A vertical ball screw hangs from a pair of angular contact bearings, 20 x 42 x 24 together, and this block holds their outer rings. It fits under a 12 mm head plate that has a 36 mm hole on the screw's axis and four 6.6 mm holes at ±17 by ±28 from it. The plate's underside has to press on the upper ring. Below the bearings the screw is 25 in diameter. Around the axis there are 27 mm to the module's floor behind and 39 mm to a rail shoulder on each side. The drive can pull the screw down with 4,700 N, and the block may need shifting slightly so that the screw lines up with the rails. The yearly number is 24.

The bearings must have no axial play, so the screws that hold the block also clamp the rings. The 42 mm seat is 23.5 deep for a 24 mm pair. The upper ring stands 0.5 proud, and the head plate presses it down before block and plate touch.

Below the seat a 36 mm bore leaves a shoulder 3 wide. As the rings keep block and plate apart, it carries the screws' whole clamping force: four M6 of class 8.8, tightened to 9 N m, pull about 9,000 N each. With the drive's 4,700 N on top it sees at most 40,700/367 = 111 MPa. Under it 6.5 mm of metal remain, which makes the block 30 high. Seat and shoulder are bored in one set-up, so they are square to each other. Milled 6061-T6 yields at 240 MPa or more, so it is strong enough at this pressure.

The outline of 52 x 74 leaves 1 mm to the floor and 2 mm to each shoulder for aligning. Four M6 threads from above take 1,175 N each of the drive's pull, far less than they clamp with, and the plate's 6.6 mm holes allow the shift.

The model, in CadQuery:

```python
"""Fixed bearing block."""

import math
import cadquery as cq


def both(half, middle=0):
    return (middle - half, middle + half)


def grid(us, vs):
    return [(u, v) for u in us for v in vs]


PITCH = {3: 0.5, 4: 0.7, 5: 0.8, 6: 1, 8: 1.25, 10: 1.5}
TAP_DRILL = {3: 2.5, 4: 3.3, 5: 4.2, 6: 5, 8: 6.8, 10: 8.5}
THREAD_DEPTH = {3: 8, 4: 10, 5: 12, 6: 14, 8: 18}
LEAD_IN, SHOULDER = 0.5, 6  # the bore behind a bearing is narrower by SHOULDER
B6004 = (20, 42, 12)
LIFT_D = 60
SCREW_X = 34
BEARING_BLOCK_W = 74
HEAD_BLOCK_T = 30
BLOCK_BOLTS = grid(both(17), both(28))
THRUST_NIP = 0.5  # the thrust pair stands out of its block, so that the screws clamp its outer rings


def tapped(m):
    """Threads at the major diameter; a blind one has its tap drill three pitches deeper."""
    depth = THREAD_DEPTH[m]
    drill_r = TAP_DRILL[m] / 2
    drill_depth = depth + 3 * PITCH[m]
    tip = drill_r / math.tan(math.radians(118 / 2))
    return (
        cq.Workplane("XZ")
        .polyline([
            (0, 0),
            (m / 2, 0),
            (m / 2, -depth),
            (drill_r, -depth),
            (drill_r, -drill_depth),
            (0, -drill_depth - tip),
        ])
        .close()
        .revolve(360, (0, 0), (0, 1))
        .val()
    )


thread = tapped(6)
threads = (
    cq.Workplane("XY", origin=(0, 0, HEAD_BLOCK_T))
    .pushPoints(BLOCK_BOLTS)
    .eachpoint(lambda loc: thread.moved(loc))
)

result = (
    cq.Workplane("XY")
    .box(2 * (LIFT_D - SCREW_X), BEARING_BLOCK_W, HEAD_BLOCK_T, centered=(True, True, False))
    .faces(">Z")
    .workplane()
    .cboreHole(B6004[1] - SHOULDER, B6004[1], 2 * B6004[2] - THRUST_NIP)
    .faces(">Z")
    .edges("%CIRCLE")
    .chamfer(LEAD_IN)
    .cut(threads)
)
```
